Valves, tubes and live mains terminals of a benchtop vacuum oven lie behind an opening in the cabinet's side, and a technician needs a removable panel over it that no user can open by hand. Taking the cabinet's front and its mid-height as datum, the opening starts 63.5 mm back, is 426 high, and is framed by flat sheet flanges with holes for 4.2 mm tapping screws at 113, 316 and 519 back, 222.5 above and below; at the rear it ends at the earthed back panel, whose outer face is 578 back and holds M4 nuts 12 mm in from the side, 110 above and below. Tube unions stick out of the side under the opening and reach up to 234 below mid-height; the panel has to be earthed, stands in a laboratory and carries no load; we build 600 a year.

This is a guard, so it has to cover the opening on every side and come off only with a tool. It is 1 mm DC01, turret punched, folded once and powder coated.

The panel is 459 mm high. It laps the upper and lower flanges by 16.5 mm, enough for the screws, and its lower edge stays about 5 mm above the unions. At the front it begins 57 mm back and laps the flange by 6.5 mm.

At the rear there is no flange of the frame to end on. The sheet runs past the cabinet's corner and turns 23 mm round the back panel, which shuts that edge and stiffens it.

Six 5 mm holes take the tapping screws. Two more in the return take M4 screws on toothed washers. These bite through the paint and earth the panel, so there is no lead to unplug when it is lifted away.

The part in CadQuery (millimetres):

```python
"""Service panel. Lies on the side flanges and wraps round the back.

x runs back from the cabinet's front, y inward from its side, z up from the floor; mid-height is at MID_Z.
"""

import cadquery as cq

COVER = 1  # screwed panels
CAB_D, CAB_H = 577, 553
FOOT_H = 15
MID_Z = FOOT_H + CAB_H / 2
LIP = 22
CLEAR = 5
PANEL_X, PANEL_H = 57, 459
PANEL_SCREW_X, PANEL_SCREW_PITCH, PANEL_SCREW_EDGE = 316, 203, 7
PANEL_SCREWS = [(PANEL_SCREW_X + k * PANEL_SCREW_PITCH, MID_Z + s * (PANEL_H / 2 - PANEL_SCREW_EDGE)) for s in (1, -1) for k in (-1, 0, 1)]
BACK_FACE = CAB_D + COVER
RETURN_Y, RETURN_ZS = 12, (MID_Z - 110, MID_Z + 110)
RETURN_SCREWS = [(RETURN_Y, z) for z in RETURN_ZS]


def holes(plane, places, d, depth=4):
    """Holes square to a plane, that deep to each side."""
    return plane.pushPoints(places).circle(d / 2).extrude(depth, both=True)


end = BACK_FACE + COVER
# Section of the sheet, folded with inside radius COVER
panel = (
    cq.Workplane("XY", origin=(0, 0, MID_Z))
    .moveTo(PANEL_X, -COVER)
    .lineTo(end - 2 * COVER, -COVER)
    .tangentArcPoint((end, COVER), relative=False)
    .lineTo(end, LIP)
    .lineTo(BACK_FACE, LIP)
    .lineTo(BACK_FACE, COVER)
    .radiusArc((BACK_FACE - COVER, 0), COVER)
    .lineTo(PANEL_X, 0)
    .close()
    .extrude(PANEL_H / 2, both=True)
)

result = (
    panel
    .cut(holes(cq.Workplane("XZ"), PANEL_SCREWS, CLEAR))
    .cut(holes(cq.Workplane("YZ", origin=(end, 0, 0)), RETURN_SCREWS, CLEAR))
)
```
